A double gear in a toy's drive runs free on a fixed pin outside the case wall, and the pin must also keep it there. The gear is 3.9 mm long with a 2.02 mm bore and turns at about 1,600 rpm. Give it roughly 0.2 mm of end float, without any measuring on the line.

The pin goes into the plastic case from outside and must stay in by itself. Starting at the pad that the gear runs against, there is a web 3.0 mm wide to press into, and up to 4.6 mm of depth; other gears turn just behind that. Beyond the gear's outer end another 5 mm is free.

With the motor stalled, the meshes push sideways with up to 2.5 N, about 3 mm out from the pad. The pin's end is in view next to black gears. Yearly need: 200,000.

One headed pin does everything: it is bearing, retainer and depth stop. A moulded post would need a second piece to hold the gear on. C10C is cheap and heads well, and the load doesn't ask for more: 2.5 N × 3 mm = 7.5 N mm, about 35 MPa in the thinnest section.

The bearing length is 1.9 mm across and 4.1 long, so the 3.9 gear gets its 0.2 of float. A head 3.0 across and 0.6 high keeps it on. At the other end the pin steps down to a 1.3 shank, 4.4 long. The step stops on the pad and fixes the float at every press stroke. The thinner shank also leaves over 0.8 mm of plastic on each side in the web, where a 1.9 hole would leave 0.55.

The shank is knurled for grip, though the model draws it plain, and the pin is blackened to match the gears.

The model, in CadQuery:

```python
"""Gear pin."""

import cadquery as cq

LEAD_IN = 0.3
WHEEL_Y = -11.15
WHEEL_FACE = 1.4
STEP_FACE = 2.5
GEAR_PIN_D = 1.9
SHANK_D = 1.3
SHANK_L = 4.4
PIN_HEAD_D, PIN_HEAD_H = 3.0, 0.6
WHEEL_FLOAT = 0.1  # on each side
WHEEL_PAD_Y, GEAR_PIN_Y = WHEEL_Y + WHEEL_FLOAT, WHEEL_Y - WHEEL_FACE - STEP_FACE - WHEEL_FLOAT

GEAR_PIN_L = WHEEL_PAD_Y - GEAR_PIN_Y  # from the head to the shoulder


def gear_pin_profile():
    """It points to -Z from under its head. The shoulder stops on the cover's pad, and leaves the gear its float."""
    tip = -GEAR_PIN_L - SHANK_L
    return [(0, tip), (SHANK_D / 2 - 0.2, tip), (SHANK_D / 2, tip + LEAD_IN), (SHANK_D / 2, -GEAR_PIN_L), (GEAR_PIN_D / 2, -GEAR_PIN_L),
            (GEAR_PIN_D / 2, 0), (PIN_HEAD_D / 2, 0), (PIN_HEAD_D / 2, PIN_HEAD_H - 0.2), (PIN_HEAD_D / 2 - 0.2, PIN_HEAD_H), (0, PIN_HEAD_H)]


result = cq.Workplane("XZ").polyline(gear_pin_profile()).close().revolve(360, (0, 0, 0), (0, 1, 0))
```
